At the far end of a conveyor chain, an idler sprocket turns on a ball bearing of 10 mm bore, 15 mm inner-ring diameter and 8 mm width. Design the piece that holds this bearing off a 6 mm steel plate, with the bearing's middle 19 mm from the plate's face. The plate has an M6 thread on the sprocket's axis, and an M6 washer, 12 mm across, closes the free end. If one chain takes the whole drive force, it pulls across the axis with 370 N. The yearly need is 1,200 pieces, for indoor use.

The bearing's near side lies 15 mm from the plate, so the stud has a 15 mm body and an 8 mm seat. The body is 14 mm thick: its shoulder supports the 15 mm inner ring without touching anything that turns. The seat is 9.99 mm, a sliding fit, with a 0.4 mm chamfer to start the bearing.

A 6.6 mm bore runs right through, so one M6 screw holds washer, bearing and stud on the plate, and the stud needs no thread of its own.

At the plate, 370 N x 19 mm = 7.0 N m. The hollow section, 14 mm outside and 6.6 mm inside, has a modulus of 256 mm³, which gives 27 MPa. Free-cutting steel carries that easily, and it suits a small part that is turned and drilled from bar in such numbers. It is blackened against rust.

The part in build123d (millimetres):

```python
"""Idler stud."""

from build123d import *

STUD_L = 15
STUD_SEAT = 8
CLEARANCE = {3: 3.4, 4: 4.5, 5: 5.5, 6: 6.6, 8: 9, 10: 11}


def outline(corners):
    """A sketch from its corners (u, v) or (u, v, radius)."""
    with BuildSketch(mode=Mode.PRIVATE) as sketch:
        Polygon(*[corner[:2] for corner in corners], align=None)
        for u, v, radius in (corner for corner in corners if len(corner) > 2):
            fillet(sketch.vertices().sort_by_distance((u, v, 0))[0], radius)
    return sketch.sketch


def turned(corners, mode=Mode.ADD):
    """Revolves an outline of (radius, z) about Z."""
    revolve(Plane.XZ * outline(corners), Axis.Z, mode=mode)


STUD_D, STUD_SEAT_D = 14, 9.99

end, seat = STUD_L + STUD_SEAT, STUD_SEAT_D / 2
with BuildPart() as part:
    turned([(CLEARANCE[6] / 2, 0), (STUD_D / 2, 0), (STUD_D / 2, STUD_L), (seat, STUD_L), (seat, end - 0.4), (seat - 0.4, end), (CLEARANCE[6] / 2, end)])

result = part.part
```
